In a milling spindle, releasing a stuck tool pushes the shaft forward with up to 5.1 kN. That force must not pass through the balls of the front bearings. The ring between their outer races has to catch it.

Distances run rearward from the front bearing's rear face.

- Bearings: outer rings 55 mm across, 12 mm apart, in a 55 mm bore. The front ring offers a flat face from 47.2 to 53.8 mm diameter, the rear one from 50.2 to 53.8 mm.
- Inner spacer, turning with the shaft at up to 25,000 rpm: 41 mm across up to 6 mm, then a 47 mm collar to 12 mm, its front edge chamfered 0.2 mm.
- The collar must land after 0.08 mm of forward travel. The force then goes to the front bearing's outer ring.
- While the shaft turns, the two spacers must not touch.
- The place is closed and greased.
- 300 a year, each matched to its bearings.

A plain ring would keep the bearings apart but let the release force through the balls. This one has an inward lip that the turning collar lands on.

- The lip's rear face is 5.92 mm from the front end. The collar starts at 6 mm, so the gap is 0.08 mm.
- The lip's bore is 42.5 mm, which clears the 41 mm part of the inner spacer by 0.75 mm all round. Behind the lip the bore is 48 mm, 0.5 mm clear of the collar.
- After chamfers the two meet from 42.9 to 46.6 mm diameter, an area of 260 mm²: 5,100 / 260 = 20 MPa.
- The lip is as thick as the front half of the ring, and its front end bears straight on the outer race.

The outside is 54.8 mm, so the ring slides freely into the 55 mm bore.

The gap is small and must last through repeated landings. I therefore use 100Cr6, turned, hardened and ground, with the end faces and lip finished to suit the measured bearings.

The model, in FreeCAD:

```python
"""Outer spacer."""

import FreeCAD as App
import Part
from FreeCAD import Vector

EDGE = 0.4  # chamfer on turned edges

FRONT_BEARING_Z = 28
SHOULDER_Z = 60
FRONT_BEARING_OD, FRONT_BEARING_WIDTH = 55, 10
SPACER_L = SHOULDER_Z - FRONT_BEARING_Z - 2 * FRONT_BEARING_WIDTH
LANDING_Z, LANDING_GAP = SPACER_L / 2, 0.08

outside = (FRONT_BEARING_OD - 0.2) / 2
landing, landing_end = 42.5 / 2, LANDING_Z - LANDING_GAP
bore = 48 / 2

# Half section as (radius, z): up the bore, then down the outside
section = [
    (landing + 1.5, 0),
    (landing, 1.5),
    (landing, landing_end - 0.2),
    (landing + 0.2, landing_end),
    (bore, landing_end),
    (bore, SPACER_L - EDGE),
    (bore + EDGE, SPACER_L),
    (outside - EDGE, SPACER_L),
    (outside, SPACER_L - EDGE),
    (outside, EDGE),
    (outside - EDGE, 0),
]
points = [Vector(r, 0, z) for r, z in section]
profile = Part.Face(Part.makePolygon(points + points[:1]))

result = profile.revolve(Vector(0, 0, 0), Vector(0, 0, 1), 360)
Part.show(result)
```
